This seal keeps hose water and dust (IP65) out of the terminal box under a vibration motor. It lies between the housing's machined seat and the lid, which is 95 x 85 with R8 corners.

From the lid's centre, the box opening is 84 x 72, less a round boss of 8.5 radius at each of four M6 screws on a 78 x 68 rectangle. Round each screw the lid has a solid land, 10 in diameter and 1.6 high, that bottoms on the housing. The seal gets what height is left, and should be squeezed by 10 to 25%. Oil mist is likely. Quantity: 3,000 a year.

Oil mist points to nitrile rubber. The lands fix the closed height at 1.6, so a sheet 2 thick is squeezed by 20%, however hard the screws are tightened.

The outline follows the lid and the inside follows the box opening, so the whole seat is used and nothing hangs into the box. Holes of 10.5 pass over the 10 mm lands with about 0.2 all round. The narrowest rubber, between those holes and the edges, is 3.25 wide, enough to cut and handle without tearing. The shape is flat, so a steel-rule die cuts it from sheet at little tooling cost.

The part in OpenSCAD (millimetres):

```openscad
// Lid gasket.

$fn = 96;

ROOT_R = 2.5;
CAVITY_L = 84;
CAVITY_W = 72;
LID_BOSS_R = 8.5;
LID_L = 95;
LID_W = 85;
LID_R = 8;
LID_SCREW_PITCH = [78, 68];
GASKET_T = 2;
GASKET_HOLE_D = 10.5;

function corners(along, across) =
    [for (c = [[1, 1], [-1, 1], [-1, -1], [1, -1]]) [c[0] * along / 2, c[1] * across / 2]];

LID_SCREWS = corners(LID_SCREW_PITCH[0], LID_SCREW_PITCH[1]);

// Opening of the terminal box, round its four screw bosses.
module cavity() {
    offset(r = ROOT_R)
        offset(delta = -ROOT_R)
            difference() {
                square([CAVITY_L, CAVITY_W], center = true);
                for (p = LID_SCREWS)
                    translate(p) circle(r = LID_BOSS_R);
            }
}

linear_extrude(height = GASKET_T)
    difference() {
        offset(r = LID_R)
            square([LID_L - 2 * LID_R, LID_W - 2 * LID_R], center = true);
        cavity();
        for (p = LID_SCREWS)
            translate(p) circle(d = GASKET_HOLE_D);
    }
```
